A toothed belt drives the hollow input shaft of a robot's base reducer. Design the pulley on that shaft. Origin: the shaft's end face, z up toward the reducer, mm.

- Shaft end: Ø34 outside, 21 bore, six M3 threads on 27.5.
- The reducer's fixed housing, Ø74, starts at z 6.
- A Ø20 cable tube passes through the shaft at another speed and must stay free.
- Belt: HTD 3M, 9 wide, 255 long, on axes 55.5 apart. The motor's pulley has 48 teeth and two flanges; the ratio is 1:1.
- The belt is slid on and off from below, without tools on this pulley.
- About 1 N m at 3,000 rpm.
- 400 a year.

A stock pulley has no 21 mm bore with a face for six screws, so this one is made: turned from 50 mm bar in 6061-T6, with its 48 grooves milled. Sharp tips would wear the roots of the belt's teeth, so both edges of each tooth have a radius of 0.3, as is usual for HTD 3M. A form cutter would run into the flange, so a 1.5 mm end mill, parallel to the axis, cuts grooves and tips from below.

The space above the shaft's end is only 6 deep. I use 5 of it by sinking a Ø34 recess into the pulley, which also centres it on the shaft. The belt then runs partly round the shaft's end. About 4 mm of metal remains between recess and grooves.

A 6 mm web below takes the screws. Their heads reach a radius of 16.5, inside the teeth at 22.5, so the belt slides past them. For the same reason there is a flange only at the top; the motor's two flanges guide the belt. The toothed length is 9.8 for a belt of 9.

The 21 bore leaves 0.5 round the tube. The belt pulls with only 1 / 0.0229 = 44 N, so aluminium is ample.

The model, in CadQuery:

```python
"""J1 pulley."""

import math
import cadquery as cq

LEAD = 0.5  # lead-in of bores and spigots
CLEAR = {3: 3.4, 4: 4.5, 5: 5.5, 6: 6.6}

# Strain wave reducer's input end, whose face lies on z = 0
BORE, END_D, END_PCD = 21, 34, 27.5

# HTD 3M belt
TEETH = 48
BELT_PITCH = 3
BELT_LAND = 0.38
GROOVE, GROOVE_DEEP, RIM, RIM_OVER = 2, 1.28, 1.2, 2  # a pulley's grooves and flanges
GROOVE_ROUND, TIP_ROUND = 0.9, 0.3  # radii of a groove's bottom corners and of the teeth's tips; both must fit on the groove's wall
J1_PULLEY = (5, 6, RIM)

recess, web, flange = J1_PULLEY
tip = TEETH * BELT_PITCH / (2 * math.pi) - BELT_LAND

# half section (radius, level), with its chamfers
section = [
    (BORE / 2, 0),
    (END_D / 2, 0),
    (END_D / 2, recess - 0.3),
    (END_D / 2 + 0.3, recess),
    (tip + RIM_OVER, recess),
    (tip + RIM_OVER, recess - flange),
    (tip, recess - flange),
    (tip, -web + LEAD),
    (tip - LEAD, -web),
    (BORE / 2 + 0.3, -web),
    (BORE / 2, -web + 0.3),
]
pulley = cq.Workplane("XZ").polyline(section).close().revolve(360, (0, 0, 0), (0, 1, 0))

# The gap between two teeth, with a mouth that rounds the teeth's tips
half, edge = GROOVE / 2, -0.04  # the pulley's round outside falls off so far where a tip's radius ends
mouth = half + 0.42
gap = (
    cq.Workplane("XY")
    .moveTo(1, -mouth)
    .lineTo(1, mouth)
    .lineTo(edge, mouth)
    .lineTo(edge, half + TIP_ROUND)
    .tangentArcPoint((edge - TIP_ROUND, half), relative=False)
    .lineTo(-GROOVE_DEEP + GROOVE_ROUND, half)
    .tangentArcPoint((-GROOVE_DEEP, half - GROOVE_ROUND), relative=False)
    .lineTo(-GROOVE_DEEP, -half + GROOVE_ROUND)
    .tangentArcPoint((-GROOVE_DEEP + GROOVE_ROUND, -half), relative=False)
    .lineTo(edge - TIP_ROUND, -half)
    .tangentArcPoint((edge, -half - TIP_ROUND), relative=False)
    .lineTo(edge, -mouth)
    .close()
    .extrude(web + recess - flange)
    .val()
)
grooves = (
    cq.Workplane("XY", origin=(0, 0, -web))
    .polarArray(tip, 0, 360, TEETH)
    .eachpoint(lambda place: gap.moved(place))
)
pulley = pulley.cut(grooves)

# screw holes
screws = (
    cq.Workplane("XY")
    .polarArray(END_PCD / 2, 30, 360, 6)
    .circle(CLEAR[3] / 2)
    .extrude(-web)
)
result = pulley.cut(screws)
```
